Needed: 400 a year of a small hand-turned latch that keeps a glass syringe barrel in its holder. It pivots on a shoulder screw, 4 mm in diameter and 9.9 mm long under a 7.2 mm head, that stands on the holder's flat face. The barrel is 7.8 mm thick; its upright axis passes 12.5 mm to the right of the pivot, seen from the front, and its front lies 11.9 mm above the face. A wave washer 9 mm across, 0.5 mm high when fitted, presses the latch down with 15 N from under the screw's head.

A quarter turn must free the barrel so that it lifts straight out, and both ends of the turn must be felt. For that the holder has a 2 mm pin, 3 mm high, 5.3 mm straight above the pivot. Saddles on the holder end 26 mm below the pivot and begin 28 mm above it. A window with a screw head on its back runs 20.4 mm in front of the face. Methanol and acetonitrile may drip on it.

Glass sets the material. Acetal doesn't scratch the barrel, turns on steel without grease and stands the solvents. At 400 a year it is milled, hub first, and no mould is needed.

A 16 mm hub raises the arm by 11.9 mm, so that its underside just rests on the barrel. The arm is 5 mm thick and reaches 16.5 mm from the pivot, across the barrel's far side at 16.4 mm. Arm and hub have the same half width of 8 mm. Turned by 90 degrees, the latch therefore clears the barrel by 12.5 - 3.9 - 8 = 0.6 mm.

The bore is 4.1 mm for the 4 mm shoulder. A 9.5 mm counterbore leaves a floor 9.4 mm above the face, which gives the washer its 0.5 mm under the screw's head and sinks that head into the latch.

Underneath, a curved groove 2.4 mm wide and 3.3 mm deep runs over the stop pin. Its two ends set the quarter turn.

The part in FreeCAD (millimetres):

```python
"""Syringe latch."""

import math
import FreeCAD as App
import Part
from FreeCAD import Vector

UP = Vector(0, 0, 1)
LATCH_TURN = 90
NEEDLE_Y = -46
SLIDE_Y = (-35, -30)
HOLDER_T = 3
LATCH = (-12.5, 38)
BARREL_D = 7.8
LATCH_PIN_R = 5.3


def drill(shape, d, places, way, depth):
    """Holes in a face that looks along way."""
    return shape.cut([Part.makeCylinder(d / 2, depth, p, -way) for p in places])


def counterbore(shape, d, head, sunk, places, way, depth):
    shape = drill(shape, d, places, way, depth)
    return drill(shape, head, places, way, sunk)


def polar(r, angle):
    """A point on the floor, angle in degrees."""
    a = math.radians(angle)
    return Vector(r * math.cos(a), r * math.sin(a), 0)


def slot(length, r, z):
    """A slot's face, from the origin along x, length between its centres."""
    a, b = Vector(0, -r, z), Vector(length, -r, z)
    c, d = Vector(length, r, z), Vector(0, r, z)
    return Part.Face(Part.Wire([
        Part.LineSegment(a, b).toShape(),
        Part.Arc(b, Vector(length + r, 0, z), c).toShape(),
        Part.LineSegment(c, d).toShape(),
        Part.Arc(d, Vector(-r, 0, z), a).toShape(),
    ]))


def arc_slot(r, start, end, width):
    """A round-ended slot's face, bent around the origin."""
    w = width / 2
    middle = (start + end) / 2
    inner, outer = r - w, r + w
    return Part.Face(Part.Wire([
        Part.Arc(polar(outer, start), polar(outer, middle), polar(outer, end)).toShape(),
        Part.Arc(polar(outer, end), polar(r, end) + polar(w, end + 90), polar(inner, end)).toShape(),
        Part.Arc(polar(inner, end), polar(inner, middle), polar(inner, start)).toShape(),
        Part.Arc(polar(inner, start), polar(r, start) + polar(w, start - 90), polar(outer, start)).toShape(),
    ]))


LATCH_UNDER = SLIDE_Y[0] - HOLDER_T - NEEDLE_Y + BARREL_D / 2

play = math.degrees(0.2 / LATCH_PIN_R)
latch = Part.makeCylinder(8, LATCH_UNDER)
arm = slot(-LATCH[0] - 4, 8, LATCH_UNDER).extrude(Vector(0, 0, 5))
latch = latch.fuse(arm).removeSplitter()
latch = counterbore(latch, 4.1, 9.5, LATCH_UNDER - 4.4, [Vector(0, 0, LATCH_UNDER + 5)], UP, LATCH_UNDER + 5)
# its ends meet the stop pin when the latch is shut and open
groove = arc_slot(LATCH_PIN_R, 90 - LATCH_TURN + play, 90 - play, 2.4)
latch = latch.cut(groove.extrude(Vector(0, 0, 3.3)))

result = latch.removeSplitter()
Part.show(result)
```
